We need a fixed stop for a fixture welding table. Four of them stand along two sides of a frame and give the datum that its tubes are pushed against.

A stop must fit any of the table's 16.1 mm holes, in plate 4 mm thick. Some holes have a 90° countersink, 19 mm wide at the upper face. The tubes are 25 mm square, lie 11.5 mm above the plate and must come to rest 12.5 mm from the hole's axis, whichever side they touch. The adjustable stop opposite slips at about 2 kN, so a tube can't press harder than that, 24 mm above the plate.

Under some holes a leg stands 11 mm from the axis, beginning 10 mm below the plate. The user may set the stop with a spanner. Spatter will land on it. Yearly need: 12,000.

A round body of 25 mm puts every tube 12.5 mm from the axis without being turned to face it. At 38 mm high it reaches 1.5 mm above the tube. Its shoulder still bears around a 19 mm countersink.

Below it, a 15.9 mm step centres the stop with 0.2 mm of play. The step is 3.5 mm long and ends inside the plate, so the nut pulls the shoulder down instead of pulling against the step.

The stud is M12 and ends 20 mm below the shoulder. Its nut, 18 mm across flats, would hardly overlap the 16.1 mm hole, so an M12 washer, 24 mm wide and 2.5 mm thick, must go between nut and plate. A nut at 25 N m pulls 25 / (0.2 x 0.012) = 10 kN. Over the shoulder's 12 mm radius that resists 120 N m of tipping, against 2 kN x 24 mm = 48 N m. The nut's corners reach 10.4 mm and pass the leg; the washer reaches 12 mm but lies above the leg's top. A 9.4 mm relief behind the thread gives the tool its run-out.

Free-cutting steel suits turning, and one chucking keeps step and body concentric. Blackening hardly changes the fit.

CAD program (FreeCAD, mm):

```python
"""Positioning stop."""

import FreeCAD as App
import Part
from FreeCAD import Vector

TOP_T = 4
HOLE_D = 16
PLUG_D = HOLE_D - 0.1  # the step; holes of nominal 16 are cut at 16.1
EDGE = 0.5
STOP_D, STOP_H = 25, 38
STEP_H = TOP_T - 0.5  # locating steps end inside the plate
STUD_D = 12
STUD_L = 20
STUD_RELIEF_D = 9.4
STUD_RELIEF = 3

stud_chamfer = (STUD_D - STUD_RELIEF_D) / 2
stud_top = -STEP_H - STUD_RELIEF

# half section as (radius, z), from the top down
section = [
    (0, STOP_H),
    (STOP_D / 2 - EDGE, STOP_H),
    (STOP_D / 2, STOP_H - EDGE),
    (STOP_D / 2, EDGE),
    (STOP_D / 2 - EDGE, 0),
    (PLUG_D / 2, 0),
    (PLUG_D / 2, -STEP_H + EDGE),
    (PLUG_D / 2 - EDGE, -STEP_H),
    (STUD_RELIEF_D / 2, -STEP_H),
    (STUD_RELIEF_D / 2, stud_top),
    (STUD_D / 2, stud_top),
    (STUD_D / 2, -STUD_L + stud_chamfer),
    (STUD_D / 2 - stud_chamfer, -STUD_L),
    (0, -STUD_L),
]
points = [Vector(r, 0, z) for r, z in section]
profile = Part.Face(Part.makePolygon(points + [points[0]]))
stop = profile.revolve(Vector(0, 0, 0), Vector(0, 0, 1), 360)

result = stop
Part.show(result)
```
